In a robot's wrist, a short shaft takes the drive from a mitre gear out to a spur gear train in the side cheek. Each wrist has two, so 300 a year.

Measure along the shaft from the apex of the mitre gears. The mitre gear has a Ø20 bore from 21.8 to 46 mm, with a Ø6 cross hole at 39.5 mm. Two ball bearings of 20 mm bore sit in a fixed sleeve at 47–59 and 84–96 mm. The idler to be driven has 25 teeth of module 2.5 and a 20° pressure angle, 57.5 mm away, with its face from 98 to 116 mm. The cheek's cover is at 122 mm.

When the cheek is fitted, a bearing and a lip seal of 60 mm bore slide over this shaft's outer end. It carries up to 75 N m, reversing, at up to 2,400 rpm in grease. Play shows at the tool.

The 57.5 mm centre distance asks for 2 × 57.5 / 2.5 − 25 = 21 teeth. Over the tips they measure 57.5 mm, so the cheek's 60 mm bearing and seal pass over them.

The gear is cut on the shaft. That removes a key, and with it a source of play. The shaft is 95 mm long, starts 21 mm from the apex and ends in the 18 mm toothed face, 6 mm short of the cover.

The journal is Ø20.01 under both bearings, a light press, and Ø19.96 under the mitre gear, which slides on and is held by a pin through a Ø6 hole. A narrow Ø25 collar beside the teeth bears on a shim against the outer bearing.

At 75 N m the teeth carry 75 / 0.02625 = 2.9 kN. 16MnCr5 is turned, hobbed, case-hardened and ground, and the teeth are thinned by only 0.06 mm for backlash.

CAD program (build123d, mm):

```python
"""Cross shaft. z = 0 is its inner end, 21 mm from the apex of the mitre gears, and z runs out to the teeth."""

from math import acos, cos, degrees, pi, radians, sin, tan
from typing import NamedTuple
from build123d import *

X, Y, Z = Vector(1, 0, 0), Vector(0, 1, 0), Vector(0, 0, 1)
ORIGIN = Vector(0, 0, 0)
LEAD = 0.5  # lead-in chamfer
LIP_LEAD = (1.2, 3.3)  # depth and length of the 20 degree cone that opens a seal's lip
SLIP = 0.04
SHRINK_FIT = 0.06
TIGHT = 0.01
MODULE, BACKLASH, FINE_BACKLASH = 2.5, 0.08, 0.06  # off each gear's teeth; the fine one holds for the gears in the wrist
SHIM, END_PLAY = 1, 0.2  # DIN 988 rings, chosen at assembly between 0.2 and 2


class Key(NamedTuple):  # DIN 6885 A
    w: float
    h: float
    length: float
    sunk: float  # into the shaft
    hub: float  # depth of the hub's keyway


def frame(at, axis, turn=0):
    """A place whose z is the axis; its x is X, or Y where the axis lies along X."""
    return Location(Plane(at, x_dir=Y if abs(axis.X) > 0.9 else X, z_dir=axis)) * Rot(0, 0, turn)


def polar(r, angle):
    return r * cos(radians(angle)), r * sin(radians(angle))


def spaced(count, first=0):
    return [first + k * 360 / count for k in range(count)]


def level(z):
    return Plane.XY.offset(z)


def sketch(plane, corners):
    """A polygon; a third number rounds that corner."""
    with BuildSketch(plane) as shape:
        Polygon(*[c[:2] for c in corners], align=None)
        for u, v, r in (c for c in corners if len(c) > 2 and c[2]):
            fillet(shape.vertices().sort_by_distance((u, v, 0))[0], r)
    return shape.sketch


def box(u0, u1, v0, v1, r=0):
    return [(u0, v0, r), (u1, v0, r), (u1, v1, r), (u0, v1, r)]


def turned(profile, at=ORIGIN, axis=Z, mode=Mode.ADD):
    """Revolves corners (radius, height) about the axis."""
    radial = Y if abs(axis.X) > 0.9 else X
    revolve(sketch(Plane(at, x_dir=radial, z_dir=radial.cross(axis)), profile), Axis(at, axis), mode=mode)


class Holes(NamedTuple):
    """Holes of one kind. Their mouths lie at the points, and "out" points away from the metal."""
    name: str
    at: list
    out: Vector
    d: float
    depth: float
    thread: float = 0  # length of thread
    pitch: float = 0
    reamed: bool = False
    through: bool = False
    sink: float = 0  # diameter of a countersink

    @property
    def drill(self):
        return round(self.d - self.pitch + 0.001, 1) if self.thread else self.d

    def cutter(self):
        r, core = self.d / 2, self.drill / 2
        mouth = [(0, 0.01), (self.sink / 2, 0.01), (r, r - self.sink / 2)] if self.sink else [(0, 0.01), (r, 0.01)]
        step = [(r, -self.thread), (core, -self.thread)] if 0 < self.thread < self.depth else []
        end = [(r, -self.depth), (0, -self.depth)] if self.through else [(core, -self.depth), (0, -self.depth - 0.6 * core)]
        with BuildPart() as tool:
            turned(mouth + step + end)
        return tool.part

    def places(self, lift=0):
        return [frame(p + self.out * lift, self.out) for p in self.at]

    def threads(self):
        return [{"male": False, "d": self.d, "pitch": self.pitch, "from": p, "to": p - self.out * self.thread} for p in self.at]


def machine(*work):
    """Cuts seats, flats and holes from the part that is being built."""
    for feature in work:
        cutter = feature.cutter()
        with Locations(*feature.places()):
            add(cutter, mode=Mode.SUBTRACT)


class Round(NamedTuple):
    """A turned piece along z from 0: steps (diameter, z of its end) outside and inside."""
    outside: list
    inside: list = ()
    lands: tuple = ()  # outside diameters on which a seal's lip runs

    @property
    def length(self):
        return self.outside[-1][1]

    def wall(self, inner=False):
        """Corners (radius, z) of one wall, with lead-in chamfers."""
        steps, way = (self.inside, -1) if inner else (self.outside, 1)
        radii = [d / 2 for d, _ in steps]
        ends, points = [0, *(z for _, z in steps)], []
        for k, r in enumerate(radii):
            for z, toward, other in ((ends[k], 1, k - 1), (ends[k + 1], -1, k + 1)):
                rise = way * (r - radii[other]) if 0 <= other < len(radii) else 2
                c = (LEAD if rise > 1.2 else 0.3 if rise > 0.6 else 0) if ends[k + 1] - ends[k] > 1.2 else 0
                depth, run = LIP_LEAD if c == LEAD and 2 * r in self.lands else (c, c)
                points += [(r - way * depth, z), (r, z + toward * run)][::toward] if c else [(r, z)]
        return points

    def profile(self):
        return self.wall() + (self.wall(True)[::-1] if self.inside else [(0, self.length), (0, 0)])


def keyway(bore_d, key, z0, z1):
    """A broached keyway toward +x."""
    extrude(sketch(level(z0), box(0, bore_d / 2 + key.hub, -key.w / 2, key.w / 2)), amount=z1 - z0, mode=Mode.SUBTRACT)


def flank(teeth, backlash, module=MODULE, angle=20, dedendum=1.25, addendum=1):
    """Radii and half angles of an involute tooth, from root to tip."""
    pitch = module * teeth / 2
    base, root, tip = pitch * cos(radians(angle)), pitch - dedendum * module, pitch + addendum * module
    involute = lambda r: tan(acos(base / r)) - acos(base / r)
    half = lambda r: (pi * module / 2 - backlash) / (2 * pitch) + involute(pitch) - involute(max(r, base))
    return [(r, degrees(half(r))) for r in (root + (tip - root) * k / 6 for k in range(7))]


def toothed(plane, teeth, points):
    """The outline of a wheel whose first tooth lies on +x."""
    with BuildSketch(plane) as wheel:
        with BuildLine():
            for a in spaced(teeth):
                rise, fall = [polar(r, a - h) for r, h in points], [polar(r, a + h) for r, h in reversed(points)]
                Spline(*rise)
                Line(rise[-1], fall[0])
                Spline(*fall)
                Line(fall[-1], polar(points[0][0], a + 360 / teeth - points[0][1]))
        make_face()
    return wheel.sketch


class Mitre(NamedTuple):
    """A stock mitre gear: its apex is the origin and its hub lies toward -z."""
    teeth: int
    face: float
    bore: float
    front: float  # distances from the apex
    back: float
    end: float
    hub: float
    collar: tuple  # diameter and length of the hub's end
    key: float = 0  # from the apex to the middle of its key

    @property
    def seat(self):
        """From the apex to the bearing or shoulder behind the shim that sets the mesh."""
        return self.end + SHIM


SMALL_MITRE = Mitre(22, 11, 20, 20, 32, 46, 36, (25, 1))
MITRE_PIN = 39.5
PIN_D = 6
CROSS_START = SMALL_MITRE.front + 1  # from the apex to the end of a small mitre gear's shaft


def cross_hole(z, d):
    return Holes("cross pin", [Vector(d / 2, 0, z)], X, PIN_D, d, through=True)


class Gear(NamedTuple):
    teeth: int
    z: tuple  # where the teeth start and end
    blank: Round
    key: Key = None
    holes: tuple = ()
    backlash: float = BACKLASH

    @property
    def bore(self):
        """The diameter that fits on its shaft or bearing."""
        return min(self.blank.inside)[0] if self.key else self.blank.inside[0][0]


def spur(teeth, z, hubs, inside, *more):
    """hubs: the steps outside, with None for the diameter over the teeth."""
    return Gear(teeth, z, Round([(d or MODULE * (teeth + 2), end) for d, end in hubs], inside), *more)


def spur_gear(g, *grooves):
    with BuildPart() as gear:
        turned(g.blank.profile())
        teeth = toothed(Plane.XY, g.teeth, flank(g.teeth, g.backlash))
        with BuildSketch(level(g.z[0])):
            Circle(MODULE * (g.teeth + 4) / 2)
            add(teeth, mode=Mode.SUBTRACT)
        extrude(amount=g.z[1] - g.z[0], mode=Mode.SUBTRACT)
        if g.key:
            keyway(g.bore, g.key, 0, g.blank.length)
        for groove in grooves:
            turned(groove, mode=Mode.SUBTRACT)
        machine(*g.holes)
    return gear.part


CHEEK_TEETH = 21
CHEEK_FACE = 18
SLEEVE_CLOSES = 0.03  # the shrink fit of a cross sleeve closes the bearing seat under it by so much
CROSS_SLEEVE = Round([(60 + SHRINK_FIT, 23), (68, 27), (60 + TIGHT, 49)], [(42 + SLEEVE_CLOSES, 12), (36, 37), (42 - TIGHT, 49)])  # hardened and ground for the cheek's seal
SLEEVE_END = SMALL_MITRE.seat + CROSS_SLEEVE.length  # from the apex of the mitre gear
CHEEK_GEAR_Y = SLEEVE_END + 2
CROSS_TEETH = (CHEEK_GEAR_Y - CROSS_START, CHEEK_GEAR_Y - CROSS_START + CHEEK_FACE)
CROSS_SHAFT = spur(CHEEK_TEETH, CROSS_TEETH, [(20 - SLIP, SMALL_MITRE.end - CROSS_START), (20 + TIGHT, SLEEVE_END + SHIM + END_PLAY / 2 - CROSS_START), (25, CROSS_TEETH[0]), (None, CROSS_TEETH[1])],
                   (), None, [cross_hole(MITRE_PIN - CROSS_START, 20)], FINE_BACKLASH)  # its gear is cut on it

result = spur_gear(CROSS_SHAFT)
```
